This is the last intermediate shaft of a robot joint's gearbox: it takes torque from an 86-tooth wheel and passes it to the 96-tooth output gear, module 2.5, whose axis is 141.25 mm away. Measured from the inner face of the lower bearing, the wheel (bore 28.00 mm) lies from 19 to 37 mm, the output gear from 42 to 72 mm, and the upper bearing begins at 76 mm; both bearings are 32004 taper rollers, 20 × 42 × 15 mm, and the shaft may not stick out behind them. The joint's peak of 1,300 N·m puts 230 N·m on this shaft, in both directions and in oil, the stage ratio is 96:17, and 3,000 shafts are needed a year.

The ratio asks for a 17-tooth pinion of module 2.5. Its root is 36.25 mm across, so a loose pinion on a 28 mm seat would have 0.9 mm left over its keyway. I cut the teeth on the shaft instead.

The material is 16MnCr5: turned, hobbed, case-hardened, then ground on journals and wheel seat. The pinion is 32 mm wide, 1 mm more than the output gear at each end. The 34 mm collar beside it is below the root, so the hob runs out over it, and it also stops the wheel.

The wheel is shrunk on a 28.05 mm seat, with an 8 × 16 mm key as well. Beside the 4 mm keyseat a 24 mm core remains, which sees 16 × 230,000 / (π × 24³) = 85 MPa in torsion. The tooth forces, 11.5 kN on the pinion and 3.8 kN on the wheel, bend it as well: at the keyseat's upper end by at most 216 N·m, which is 32 × 216,000 / (π × 24³) = 159 MPa. Together that is √(159² + 3 × 85²) = 217 MPa, and under its hard case this steel yields at about 590 MPa. The shaft is 25 mm between wheel and lower bearing, so the wheel slides over it. Both journals are 20.008 mm for a light press and end 0.5 mm short of the bearings' outer faces.

CAD program (CadQuery, mm):

```python
"""Large third shaft."""

import math
import cadquery as cq

LEAD_IN = 0.3
HEAVY_SHRINK_FIT = 0.05  # the heavy fit is for the third shafts of axes 1 and 2
BEARING_FIT = 0.008  # k5 journals
PLAY = 0.1  # backlash
KEY_DEPTH = 4  # DIN 6885: depth in the shaft

BORE, WIDTH = 20, 15 - 0.5  # 32004 bearings
WHEEL_Z0, WHEEL_Z1 = 19, 37
MODULE, TEETH, PINION_Z0, PINION_Z1 = 2.5, 17, 41, 73
SHOULDER, SEAT, COLLAR = 25, 28, 34
KEY = (8, 16)
ROOM = 76


def polar(radius, angle):
    return radius * math.cos(math.radians(angle)), radius * math.sin(math.radians(angle))


def stepped(z0, *steps):
    """The profile of a shaft that starts at z0; each step is (diameter, where it ends)."""
    profile = [(0, z0)]
    for d, z in steps:
        profile += [(d / 2, profile[-1][1]), (d / 2, z)]
    return profile + [(0, profile[-1][1])]


def flank(steps=5):
    """The root, and the involute from its foot to the tip, each point as radius and half the tooth's angle there."""
    pitch_r, pressure = MODULE * TEETH / 2, math.radians(20)
    base_r, root_r, tip_r = pitch_r * math.cos(pressure), pitch_r - 1.25 * MODULE, pitch_r + MODULE
    thickness, points = (math.pi * MODULE - PLAY) / 2, []
    for r in (root_r, *(base_r + (k / steps) ** 1.5 * (tip_r - base_r) for k in range(steps + 1))):
        roll = math.acos(min(base_r / r, 1))
        points.append((r, math.degrees(thickness / (2 * pitch_r) + math.tan(pressure) - pressure - math.tan(roll) + roll)))
    return points


def tooth_gaps():
    """The space around the involute teeth; one tooth points along +x."""
    points = flank()
    root_r, root_half = points[0]
    step = 360 / TEETH
    gaps = cq.Workplane("XY", origin=(0, 0, PINION_Z0)).circle(points[-1][0] + 1).moveTo(*polar(root_r, -root_half))
    for k in range(TEETH):
        rising, falling = ([polar(r, k * step + way * half) for r, half in points] for way in (-1, 1))
        gaps = (
            gaps.lineTo(*rising[1])
            .spline(rising[2:], includeCurrent=True)
            .lineTo(*falling[-1])
            .spline(falling[-2:0:-1], includeCurrent=True)
            .lineTo(*falling[0])
            .lineTo(*polar(root_r, (k + 1) * step - root_half))
        )
    return gaps.close().extrude(PINION_Z1 - PINION_Z0)


journal = BORE + BEARING_FIT
profile = stepped(
    -WIDTH,
    (journal, 0),
    (SHOULDER, WHEEL_Z0 - 1),
    (SEAT + HEAVY_SHRINK_FIT, WHEEL_Z1),
    (COLLAR, PINION_Z0),
    (MODULE * (TEETH + 2), PINION_Z1),
    (SHOULDER + 1, ROOM),
    (journal, ROOM + WIDTH),
)
shaft = cq.Workplane("XZ").polyline(profile).close().revolve(360, (0, 0, 0), (0, 1, 0))

# the outside corner of every step
corners = [edge for face in shaft.faces("|Z").vals() for edge in face.outerWire().Edges()]
shaft = shaft.newObject(corners).chamfer(LEAD_IN)

# The floor of the keyseat is on the +x side of the shaft.
keyseat = (
    cq.Workplane("YZ", origin=(SEAT / 2 - KEY_DEPTH, 0, (WHEEL_Z0 + WHEEL_Z1) / 2))
    .slot2D(KEY[1], KEY[0], 90)
    .extrude(KEY_DEPTH + 0.5)
)

result = shaft.cut(tooth_gaps()).cut(keyseat)
```
